- Brings air through the rear wall of an anchor block into a finger's bellows.
- Datum: the outer face of that wall, which is 1.4 mm thick with a 5.2 mm round hole.
- Inside, from 1.6 mm on, lies the bellows' soft neck, 4 mm bore and 5 mm outside. It can be held through the block's open sides while this part is pushed in from outside.
- Outside, a rubber tube of 4 mm bore and 6.35 mm diameter is pushed on by hand. A small valve hangs on it.
- Air at −60 to +100 kPa, 150 at relief. No clamps, no leaks.
- The bellows' own thrust goes into the block, not into this part.
- 100,000 a year.

Both soft ends have a 4 mm bore, so one barb size serves both: 4.9 mm at the crest, which stretches them by 22%. At 150 kPa the air pushes the neck off with only 0.15 × 19 mm² = 2.8 N, so barbs suffice without clamps.

The tube side has one barb on a 6 mm stub. The neck side has two, with steep faces toward the wall, because that joint lies inside the block, where a neck that slips is harder to push back on. Both pass the 5.2 mm hole.

A 5 mm journal sits in the wall, and a 7 mm collar stops on its outer face. That fixes the depth by feel, and a tube pushed on later cannot drive the part inward.

I mould it in acetal, which stays tough in thin sections. The mould opens across the axis, so the barbs need no slides. The 2.5 mm bore is formed by two drafted pins that meet halfway, where it narrows to about 2.3 mm. At least 0.7 mm of wall remains at the tips.

The model, in build123d:

```python
"""Nipple, about X, which runs inward to the neck. The outer face of the block's rear wall is at X = -22.1."""

import math
from build123d import *

DRAFT, WALL = 0.6, 1.4
SEAT_PLAY = 0.2
BLOCK_LONG = 16.5
BLOCK_FRONT = -5.6
NIPPLE_PROUD, COLLAR_D, JOURNAL_D = 1.3, 7, 5  # its collar stops on the block's rear wall
SPIGOT_BARBS, SPIGOT_RAMP, SPIGOT_LONG = (2.6, 5.2), 1.8, 8.4  # in the neck, from the collar
BORE = 2.5
BARB_D, BARB_CREST, BARB_ROOT, BARB_LONG = 4.3, 4.9, 2.5, 6
BLOCK_BACK = BLOCK_FRONT - BLOCK_LONG
NIPPLE_PORT, NIPPLE_END = BLOCK_BACK - NIPPLE_PROUD, BLOCK_BACK + SPIGOT_LONG


def outline(corners):
    with BuildSketch(mode=Mode.PRIVATE) as flat:
        Polygon(*[corner[:2] for corner in corners], align=None)
        for x, y, radius in corners:
            if radius:
                fillet(flat.vertices().sort_by_distance((x, y, 0))[0], radius)
    face = flat.face()
    return face if face.normal_at().Z > 0 else -face


def turned(points):
    """A solid of revolution about X, from its line (x, radius); a third figure rounds that corner."""
    with BuildPart(mode=Mode.PRIVATE) as solid:
        revolve(outline([(*corner, 0)[:3] for corner in dict.fromkeys([(points[0][0], 0), *points, (points[-1][0], 0)])]), Axis.X)
    return solid.solid()


def barb(x, way=1):
    """The line of a barb that stands on a shoulder at x."""
    line = [(0, BARB_D / 2), (BARB_ROOT, BARB_D / 2), (BARB_ROOT + 0.1, BARB_CREST / 2), (BARB_ROOT + 0.4, BARB_CREST / 2), (BARB_LONG, BARB_D / 2)]
    return [(x + way * dx, r) for dx, r in line][::way]


def core_pin(mouth, tip, diameter=BORE):
    """A bore of that diameter at its mouth, with the draft of its pin."""
    return turned([(mouth, diameter / 2), (tip, diameter / 2 - abs(tip - mouth) * math.tan(math.radians(DRAFT)))])


def nipple_pins():
    meet = (NIPPLE_PORT - BARB_LONG + NIPPLE_END) / 2
    return [core_pin(NIPPLE_PORT - BARB_LONG, meet), core_pin(NIPPLE_END, meet)]


collar, journal, spigot, shoulder = COLLAR_D / 2, JOURNAL_D / 2, BARB_D / 2, BLOCK_BACK + WALL
line = barb(NIPPLE_PORT, -1) + [(NIPPLE_PORT, collar, 0.3), (BLOCK_BACK - 0.05, collar), (BLOCK_BACK - 0.05, journal), (shoulder, journal), (shoulder, spigot)]
for at in (BLOCK_BACK + along for along in SPIGOT_BARBS):
    line += [(at, spigot), (at + 0.1, BARB_CREST / 2), (at + 0.4, BARB_CREST / 2), (at + SPIGOT_RAMP, spigot)]
line += [(NIPPLE_END - 1, spigot), (NIPPLE_END, spigot - SEAT_PLAY)]
with BuildPart() as nipple:
    add(turned(line))
    add(nipple_pins(), mode=Mode.SUBTRACT)

result = nipple.part
```
